- Gives a robot's head its ears, and its owner a place to bolt on small extras.
- Datum: on the underside of the head's roof, in the row of screws, at the ear's middle; y backward, x sideways.
- Roof: 2.5 mm thick; its rear edge is at y = 5.6.
- M3 screws come through the roof at x = −13.47 and 5.58 for the left ear, and at 13.47 and −5.58 for the right. One design must fit both.
- A head bracket stands 21.4 mm to the outer side.
- The ears must rise at least 20 mm above the roof, leaning backward.
- Extras use a 12.7 mm bore, eight holes on 19.56 mm and outer holes on a 26.94 mm square.
- A hand may catch the tip and press it down with 20 N.
- 40 a year.

One bend makes the ear: a foot under the roof and a leg rising behind it at 45°. I laser cut it from 2.28 mm 5052-H32, which takes an inside radius of one thickness without cracking.

The bend starts 6.1 mm behind the screws, just clear of the roof's edge. The leg is 39 mm long and ends 25 mm above the roof.

The foot has four holes, at ±5.58 and ±13.47 mm. Each ear uses two of them, and because the row is symmetrical, left and right are the same part. The 38.1 mm width holds one full cell of the pattern in the leg and stays 2.4 mm off the bracket.

The most loaded section is the foot's row of holes, with 23.7 mm of metal left. A hand on the tip gives 20 N × 34.6 mm = 690 N mm there, or 34 MPa, under a fifth of yield.

With square top corners, the leg would meet that hand with two sharp points, and with burrs wherever the laser has cut. So both corners are rounded to 3 mm, and the blank is deburred on both faces, holes included, before it is bent.

The model, in CadQuery:

```python
"""Ear. The foot's underside is z = 0, with its row of holes along x; the roof's underside is at z = 2.28."""

import math
import cadquery as cq

CELL = 38.1
BORE = 12.7
RING = 19.56
PATTERN_HOLE = 3.6
CORNER = 13.47  # outer holes, from the bore
NEAR = CELL / 2 - CORNER
ALU = 2.28
EAR_ANGLE = 45
EAR_FOOT = 4.5
EAR_KNEE = 7
EAR_BORE = 20.5
EAR_L = 39
EAR_R = 3  # top corners, where a hand may catch the leg


def polar(r, angle):
    return r * math.cos(math.radians(angle)), r * math.sin(math.radians(angle))


def grid(w, h, x=0, y=0):
    return [(x + i * w / 2, y + j * h / 2) for i in (-1, 1) for j in (-1, 1)]


EAR_LEG = cq.Plane(origin=(0, EAR_KNEE, ALU), xDir=(1, 0, 0), normal=(0, *polar(1, EAR_ANGLE + 90)))


def cell_holes(x=0, y=0):
    """One cell of the hole pattern, as (x, y, diameter)."""
    ring = [polar(RING / 2, 45 * k) for k in range(8)]
    outer = grid(2 * CORNER, 2 * CORNER) + grid(2 * CORNER, 2 * NEAR) + grid(2 * NEAR, 2 * CORNER)
    return [(x, y, BORE)] + [(x + u, y + v, PATTERN_HOLE) for u, v in ring + outer]


EAR_SETBACK = ALU * math.tan(math.radians(EAR_ANGLE / 2))
EAR_FOOT_HOLES = [-CORNER, -NEAR, NEAR, CORNER]

knee = cq.Vector(EAR_KNEE - EAR_SETBACK, 2 * ALU)
along, across = cq.Vector(polar(1, EAR_ANGLE)), cq.Vector(polar(1, EAR_ANGLE - 90))
middle = cq.Vector(polar(1, EAR_ANGLE / 2 - 90))  # halfway round the bend
tip = knee + along * (EAR_L - EAR_SETBACK)

ear = (
    cq.Workplane("YZ")
    .polyline([(knee.x, ALU), (-EAR_FOOT, ALU), (-EAR_FOOT, 0), (knee.x, 0)])
    .threePointArc(knee + middle * (2 * ALU), knee + across * (2 * ALU))
    .polyline([tip + across * (2 * ALU), tip + across * ALU, knee + across * ALU], includeCurrent=True)
    .threePointArc(knee + middle * ALU, (knee.x, ALU))
    .close()
    .extrude(CELL / 2, both=True)
)
ear = ear.cut(
    cq.Workplane("XY").pushPoints([(x, 0) for x in EAR_FOOT_HOLES]).circle(PATTERN_HOLE / 2).extrude(ALU)
)
for d in (BORE, PATTERN_HOLE):
    points = [h[:2] for h in cell_holes(0, EAR_BORE) if h[2] == d]
    ear = ear.cut(cq.Workplane(EAR_LEG).pushPoints(points).circle(d / 2).extrude(-ALU))
ear = ear.faces(">Z").edges("not |X").fillet(EAR_R)  # all other edges are deburred in the flat

result = ear
```
